A robot's spring balancer is a drum with a 60 mm rod sliding out of its front. Nothing guides the piston at the rod's inner end, so this part alone keeps the rod straight. Datum: the drum's front face, on the rod's axis.

- The drum has a 90 mm bore through its front wall and four M8 threads on a 164 mm circle.
- Inside, a coil spring leaves 194 mm clear, and the piston comes to 254 mm behind the face.
- The spring's seat, a loose steel ring with a 90.2 mm hole, lies 18 to 24 mm behind the face. This part must centre it.
- Outside, the rod's eye, within 46 mm of the axis, comes to 22.9 mm in front of the face.
- To be housed: two bronze bushes, 60 x 70 x 40 mm, and a rod seal, 60 x 75 x 8 mm.
- Stroke 227 mm. The spring pull runs along the rod; allow 300 N sideways at the eye, 330 mm out.
- Dust and weld spatter outside. 1,500 a year.

What keeps a rod straight is the distance between its bushes. Outside there are under 23 mm, so the length must go inward: a spigot reaches 120 mm into the drum, inside the spring. It keeps its full 89.94 mm through the spring's seat, and so centres that ring with 0.13 mm of play all round. The bushes' middles then lie 92 mm apart. With 300 N at the eye the outer one carries 300 × (338 + 92) / 92 = 1.4 kN, or 0.6 MPa, which bronze takes easily.

Between the bushes the bore is 66 mm. That gives each bush a shoulder to stop against, and leaves a 3 mm gap round the rod to pack with grease. The seal sits in front, where the dust is.

The flange is 20 mm thick and stays 2.9 mm clear of the eye. The screws sit in 4 mm counterbores. The spring's force doesn't pass through this part, so aluminium 6061-T6 is strong enough, and it turns quickly. It is turned from both ends, drilled and painted.

The model, in build123d:

```python
"""Rod guide."""

import math
from collections import namedtuple
from build123d import *

CENTRE = (0, 0)
STOCK = 3  # sets how far above a seat the tools start, and how far past the joint face they drill
LEAD = 0.8  # lead-in chamfer
PLAY = 0.06
CLEARANCE = {3: 3.4, 4: 4.5, 6: 6.6, 8: 9, 10: 11, 12: 13.5, 16: 17.5}
HEAD = {3: (5.5, 2.5), 4: (7, 3), 6: (10, 5), 8: (13, 6), 10: (16, 8), 12: (18, 10), 16: (24, 14)}  # ISO 4762: head, key
Cut = namedtuple("Cut", "kind side top floor d at inner pitch", defaults=([CENTRE], 0, 0))
Screws = namedtuple("Screws", "side seat face at d length lock", defaults=[""])  # heads bear at seat, the thread begins at face
Race = namedtuple("Race", "bore od width")  # a bearing, bush, seal or lock nut


def polar(radius, angle, about=CENTRE):
    return about[0] + radius * math.cos(math.radians(angle)), about[1] + radius * math.sin(math.radians(angle))


def circle_of(count, pcd, start=0, about=CENTRE):
    return [polar(pcd / 2, start + 360 * k / count, about) for k in range(count)]


BALANCER_FRONT = 368
ROD_D = 60
ROD_BUSH, ROD_SEAL, ROD_GUIDE_D, ROD_GUIDE_T, ROD_GUIDE_PILOT = Race(ROD_D, 70, 40), Race(ROD_D, 75, 8), 205, 20, 90
ROD_GUIDE_SCREWS = Screws("+X", BALANCER_FRONT + ROD_GUIDE_T - 4, BALANCER_FRONT, circle_of(4, 164, 45), 8, 30)
AXES = {"X": ((0, 1, 0), (0, 0, 1), (1, 0, 0)), "Y": ((1, 0, 0), (0, 0, 1), (0, 1, 0)), "Z": ((1, 0, 0), (0, 1, 0), (0, 0, 1))}
CUT = Mode.SUBTRACT
DRILL_POINT = math.tan(math.radians(31)) / 2  # of a 118 degree drill, in diameters


def point(side, height, at=CENTRE):
    u, v, w = map(Vector, AXES[side[-1]])
    return u * at[0] + v * at[1] + w * height


def sign(side):
    return -1 if side[0] == "-" else 1


def seat(side, height, at=CENTRE, angle=0):
    """A place on a face, with z pointing out of it and x at that angle."""
    return Location(Plane(point(side, height, at), point(side, 0, polar(1, angle)), point(side, sign(side))))


def corners(points):
    """The corner circles of a polygon (u, v, radius), given anticlockwise; a hollow corner's radius is negative."""
    circles = []
    for before, (u, v, r), after in zip(points[-1:] + points[:-1], points, points[1:] + points[:1]):
        come, go = math.atan2(v - before[1], u - before[0]), math.atan2(after[1] - v, after[0] - u)
        turn = math.remainder(go - come, math.tau)
        r = math.copysign(r, turn)
        circles.append((*polar(r / math.cos(turn / 2), math.degrees(come + turn / 2) + 90, (u, v)), r))
    return circles


def oblong(u0, u1, v0, v1, r):
    return corners([(u0, v0, r), (u1, v0, r), (u1, v1, r), (u0, v1, r)])


def outline(side, height, circles, inset=0):
    """The sketch that a belt round these circles (u, v, radius) encloses, moved in by inset."""
    if len(circles) == 1:
        return Face(Wire.make_circle(circles[0][2] - inset, Plane(seat(side, height, circles[0][:2]))))
    normals = [math.degrees(math.atan2(b[1] - a[1], b[0] - a[0]) - math.acos((a[2] - b[2]) / math.dist(a[:2], b[:2]))) for a, b in zip(circles, circles[1:] + circles[:1])]
    arcs = []
    for (*at, r), come, go in zip(circles, normals[-1:] + normals[:-1], normals):
        sweep = (go - come) % 360 if r > 0 else -((come - go) % 360)
        radius = max(r - inset, min(r, 2)) if r > 0 else min(r - inset, -1)
        at = polar((r - inset - radius) / (math.cos(math.radians(sweep / 2)) or 1), come + sweep / 2, at)
        arcs.append([point(side, height, polar(radius, come + sweep * k, at)) for k in (0, 0.5, 1)])
    return Face(Wire([edge for a, b in zip(arcs, arcs[1:] + arcs[:1]) for edge in (Edge.make_three_point_arc(*a), Edge.make_line(a[2], b[0]))]))


def turned(side, points, at=CENTRE):
    """A body of revolution from (radius, height) corners; a third number rounds that corner."""
    spots = [point(side, p[1], polar(p[0], 53, at)) for p in points]
    section = Face(Wire.make_polygon(spots))
    for p, spot in zip(points, spots):
        if len(p) > 2:
            section = section.fillet_2d(p[2], [section.vertices().sort_by_distance(spot)[0]])
    return Solid.revolve(section, 360, Axis(point(side, 0, at), point(side, 1)))


def half_section(points):
    """The sketch of a turned piece from (radius, z) corners; a third number chamfers that corner."""
    spots, line = [Vector(p[0], 0, p[1]) for p in points], []
    for p, before, spot, after in zip(points, spots[-1:] + spots[:-1], spots, spots[1:] + spots[:1]):
        line += [spot + (other - spot).normalized() * p[2] for other in (before, after)] if len(p) > 2 else [spot]
    return Face(Wire.make_polygon(line))


def spot(side, height, d, at, rise=STOCK + 1):
    return Cut("spot" if d <= 50 else "pocket", side, height + sign(side) * rise, height, d, at)


def clear(screws, past=STOCK + 3):
    return Cut("drill", screws.side, screws.seat, screws.face - sign(screws.side) * past, CLEARANCE[screws.d], screws.at)


def sunk(screws, rise=STOCK + 1, room=3):
    """Clearance holes with a machined seat for each head."""
    return [spot(screws.side, screws.seat, HEAD[screws.d][0] + room, screws.at, rise), clear(screws)]


def pilot_hole(cut):
    """Diameter and depth of the drill that goes before a tap or a reamer."""
    depth = abs(cut.top - cut.floor)
    return (round(cut.d - cut.pitch, 1), depth + 2 * cut.pitch) if cut.kind == "tap" else (round(cut.d - 0.2, 1), depth + 1)


def chips(cut):
    """What one cut takes away."""
    if cut.kind in ("flat", "keyseat"):
        circles = oblong(*cut.at, 11) if cut.kind == "flat" else [(*at, cut.d / 2) for at in cut.at]
        return [Solid.extrude(outline(cut.side, cut.floor, circles), point(cut.side, cut.top - cut.floor))]
    r, depth = cut.d / 2, abs(cut.top - cut.floor)
    if cut.kind in ("tap", "ream"):
        d, deep = pilot_hole(cut)
        line = [(0, 0), (r, 0), *([(r, -depth), (d / 2, -depth), (d / 2, -deep)] if cut.kind == "tap" else [(r, -deep)]), (0, -deep - d * DRILL_POINT * (d <= 25))]
    elif cut.kind == "bore":
        line = [(0, 0), (r + LEAD, 0), (r, -LEAD), (r, -depth), (0, -depth)]
    else:
        line = [(cut.inner / 2, 0), (r, 0), (r, -depth), (cut.inner / 2, -depth - cut.d * DRILL_POINT * (cut.kind == "drill"))]
    tool = turned("Z", line)
    return [seat(cut.side, cut.top, at) * tool for at in cut.at]


def machine(cuts):
    """Faces, bores, drills and taps the piece that is being built."""
    for cut in cuts:
        add(chips(cut), mode=CUT, clean=False)


ROD_GUIDE_IN, ROD_SEAL_Z = -120, ROD_GUIDE_T - ROD_SEAL.width
ROD_BUSHES_Z = (ROD_GUIDE_IN, ROD_SEAL_Z - ROD_BUSH.width)  # the room between them is packed with grease
ROD_GUIDE = [(ROD_BUSH.od / 2, ROD_GUIDE_IN, LEAD), ((ROD_GUIDE_PILOT - PLAY) / 2, ROD_GUIDE_IN, 3), ((ROD_GUIDE_PILOT - PLAY) / 2, 0), (ROD_GUIDE_D / 2, 0), (ROD_GUIDE_D / 2, ROD_GUIDE_T, 4),
             (ROD_SEAL.od / 2, ROD_GUIDE_T, LEAD), (ROD_SEAL.od / 2, ROD_SEAL_Z), (ROD_BUSH.od / 2, ROD_SEAL_Z, LEAD), (ROD_BUSH.od / 2, ROD_BUSHES_Z[1]), (33, ROD_BUSHES_Z[1]),
             (33, ROD_GUIDE_IN + ROD_BUSH.width), (ROD_BUSH.od / 2, ROD_GUIDE_IN + ROD_BUSH.width)]


def on_axis(pattern, face=0):
    """A pattern of screws as a turned piece has it, with its joint face at that z."""
    mirrored = pattern.side in ("-X", "+Y", "-Z")
    return pattern._replace(side="+Z", seat=face + abs(pattern.seat - pattern.face), face=face, at=[(u, -v if mirrored else v) for u, v in pattern.at])


ROD_GUIDE_CUTS = sunk(on_axis(ROD_GUIDE_SCREWS))
section = ROD_GUIDE
cuts = ROD_GUIDE_CUTS

with BuildPart() as piece:
    revolve(half_section(section), Axis.Z)
    machine(cuts)

result = piece.part
```
